The right thigh cuff of a powered walking frame hangs on a clamp outside the leg. This piece joins the two.

- Datum: the leg tube's axis at the clamp's mid-height; x inboard, y to the rear, z up.
- Clamp: flat face at x = 18, 58 mm fore and aft by 28 high, with 4.5 mm holes at y = ±21, z = ±8.5. M4 screws come through it from the outer side.
- Cuff shell: flat back at y = 66, from x = 78 to 111, with 4.2 mm rivet holes at x = 86 and 103, z = 2 and -11. Its outer flank is at x = 27, and a corner of 51 mm radius joins flank and back.
- Load: 310 N forward or back, at x = 111, z = -51.
- The cuff must come off the clamp with its shell still riveted on.
- 60 a year.

The load acts 89 mm inboard of the strip's side, so bending decides the thickness: 310 N × 89 mm = 27.6 N m.

I use an L-shaped strip of 42CrMo4 steel, 8 mm thick and 36 high. At the first pair of screw holes, 28 mm of its height is left: 28 × 8² / 6 = 299 mm³, and so 92 MPa. The load's 51 mm drop adds about 11. Together that is 103 MPa, and it reverses at every step. So loaded, 6061-T6 bears only about 97 MPa over a long life, and less at a tapped hole: a strip of it could crack in time at the first pair of screw holes. The steel is bent soft, then hardened and tempered to 1000 MPa, and painted. It bears about 450 MPa reversed when smooth; even a third of that, 150 MPa, is enough at the threads. The strip weighs 0.38 kg, where one of aluminium would weigh 0.13.

It is cut flat from plate and bent once. The inside radius is 38 mm, nearly five times the thickness, so the soft steel bends without cracking. The same radius carries the strip round the shell's corner without touching it, and beside the shell's flank 1 mm stays free.

The side flat lies on the clamp's face. Its four holes are tapped M4, so the screws enter from the outer side and no nut or head lies between strip and shell. They are tapped after the tempering, and plugged while the strip is painted.

CAD program (FreeCAD, mm):

```python
"""Thigh bow right."""

import math
import FreeCAD as App
import Part
from FreeCAD import Vector

RIVET_HOLE = 4.2
X = Vector(1, 0, 0)
Y = Vector(0, 1, 0)


def grid(x, y, z):
    return [(i * x, j * y, z) for i in (-1, 1) for j in (-1, 1)]


CLAMP = (58, 28, 36)
CLAMP_HOLE_X = 21
CLAMP_HOLE_Y = 8.5
THIGH_BOW_T = 8  # 42CrMo4 steel, hardened and tempered to 1000 MPa: the load reverses at every step
BOW_THREAD = 4
THIGH_BACK, THIGH_RIVETS, BOW_RIVETS = Vector(111, 15, 0), (8, 25), (-2, 11)  # x is where the shell's flat back ends inboard; rivets along the back from there; rivets down from the clamp's mid-height
height = 36
corner = 5
bend = 42  # radius of the middle line

# The middle line: along the back, round the bend, then along the clamp
start = Vector(THIGH_BACK.x, 70, 0)
centre = start + Vector(-47, -bend, 0)
clamp_start = centre - X * bend
end = clamp_start - Y * (CLAMP[0] - 1)


def face_points(radius):
    """The points of one face of the strip, from its start to its end, with the middle of the bend."""
    s = radius * math.sqrt(0.5)
    return [Vector(start.x, centre.y + radius, -height / 2),
            Vector(centre.x, centre.y + radius, -height / 2),
            Vector(centre.x - s, centre.y + s, -height / 2),
            Vector(centre.x - radius, centre.y, -height / 2),
            Vector(centre.x - radius, end.y, -height / 2)]


outer = face_points(bend + THIGH_BOW_T / 2)
inner = face_points(bend - THIGH_BOW_T / 2)
profile = Part.Wire([
    Part.LineSegment(outer[0], outer[1]).toShape(),
    Part.Arc(outer[1], outer[2], outer[3]).toShape(),
    Part.LineSegment(outer[3], outer[4]).toShape(),
    Part.LineSegment(outer[4], inner[4]).toShape(),
    Part.LineSegment(inner[4], inner[3]).toShape(),
    Part.Arc(inner[3], inner[2], inner[1]).toShape(),
    Part.LineSegment(inner[1], inner[0]).toShape(),
    Part.LineSegment(inner[0], outer[0]).toShape(),
])
part = Part.Face(profile).extrude(Vector(0, 0, height))

corners = [p + Vector(0, 0, way * height / 2) for p in (start, end) for way in (-1, 1)]
part = part.makeFillet(corner, [e for e in part.Edges
                                if any((e.CenterOfMass - c).Length < 0.01 for c in corners)])

# The middle of each hole, with its axis and diameter
holes = [(start + Vector(-along, 0, -up), Y, RIVET_HOLE) for along in THIGH_RIVETS for up in BOW_RIVETS]
holes += [(clamp_start + Vector(0, -(CLAMP[0] / 2 - 1 + x), -y), X, BOW_THREAD)
          for x, y, _ in grid(CLAMP_HOLE_X, CLAMP_HOLE_Y, 0)]
length = THIGH_BOW_T + 0.2
for at, axis, d in holes:
    part = part.cut(Part.makeCylinder(d / 2, length, at - axis * (length / 2), axis))

result = part
Part.show(result)
```
